Hand lever that changes a crawler gearbox between high and low range.
- Below: a selector with a flat top and an M12 thread 23 mm deep. It rocks 10° each way, across the machine, about an axis 55 mm below that top.
- Above: a 40 mm ball knob, tapped M10 to 23 mm, whose flat base is 17 mm below its centre.
- Between them, 66 mm above the selector's top, it passes a slot in a plastic desk, 18 mm fore and aft and 66 mm across. The knob's centre should stand at least 40 mm above the desk.
- Normal hand force is 120 N. It must survive a 300 N shove at the knob without bending.
- Outdoors, in wet and chemical mist.
- 200 a year.

The weak point is the relief groove of the lower thread, 9.4 mm across. A 300 N shove acts 112 mm above it and makes 33.6 N m, or about 415 MPa. Mild steel would bend there. 42CrMo4 in its hardened and tempered state holds it, and the M12 thread is given, so the material has to do the work.

The lever is turned in one piece from bar: a 14 mm shank 95 mm long between two threaded ends of 20 mm, M12 below and M10 above. Both ends stop on a shoulder, so knob and selector tighten against a face and not on the thread's run-out. The shank puts the knob's centre 46 mm above the desk and has 2 mm to each side in the narrow direction of the slot. Zinc plating protects it.

The model, in FreeCAD:

```python
"""Range lever."""

import FreeCAD as App
import Part
from FreeCAD import Vector

LEAD_IN = 0.8
PITCH = {3: 0.5, 4: 0.7, 5: 0.8, 6: 1, 8: 1.25, 10: 1.5, 12: 1.75, 16: 2}
SELECTOR_Z = 615
SELECTOR_H = 55
RANGE_KNOB_Z = 782
KNOB_FLAT = 17
LEVER_D, LEVER_STUD = 14, 20


def turned(points, lead_in=LEAD_IN):
    """Revolves (diameter, z) points about z; square outside corners get a lead-in chamfer."""
    corners = [Vector(d / 2, 0, z) for d, z in points]
    sense = sum(a.cross(b).y for a, b in zip(corners, corners[1:] + corners[:1]))
    section = []
    for a, b, c in zip(corners[-1:] + corners, corners, corners[1:] + corners[:1]):
        back, on = a - b, c - b
        size = min(lead_in, 0.4 * back.Length, 0.4 * on.Length)
        back.normalize()
        on.normalize()
        if b.x > 0 and size > 0.25 and on.cross(back).y * sense / abs(sense) > 0.999:
            section += [b + back * size, b + on * size]
        else:
            section.append(b)
    face = Part.Face(Part.makePolygon(section + section[:1]))
    body = face.revolve(Vector(0, 0, 0), Vector(0, 0, 1), 360)
    return Part.makeSolid(body.Shells[0])


def threaded_end(size, shoulder, length, way=1, pitch=None):
    """Points of a threaded end, from its shoulder through the relief groove to the tip."""
    pitch = pitch or PITCH[size]
    root, relief = size - 1.5 * pitch, shoulder + way * (4 if pitch > 1.5 else 3)
    return [
        (root, shoulder),
        (root, relief),
        (size, relief + way * 0.75 * pitch),
        (size, shoulder + way * (length - 0.75 * pitch)),
        (root, shoulder + way * length),
    ]


LEVER_Z = SELECTOR_Z + SELECTOR_H
knob_z = RANGE_KNOB_Z

length = knob_z - KNOB_FLAT - LEVER_Z
lever = turned(
    [
        (0, -LEVER_STUD),
        *threaded_end(12, 0, LEVER_STUD, -1)[::-1],
        (LEVER_D, 0),
        (LEVER_D, length),
        *threaded_end(10, length, LEVER_STUD),
        (0, length + LEVER_STUD),
    ],
    0.4,
)

result = lever
Part.show(result)
```
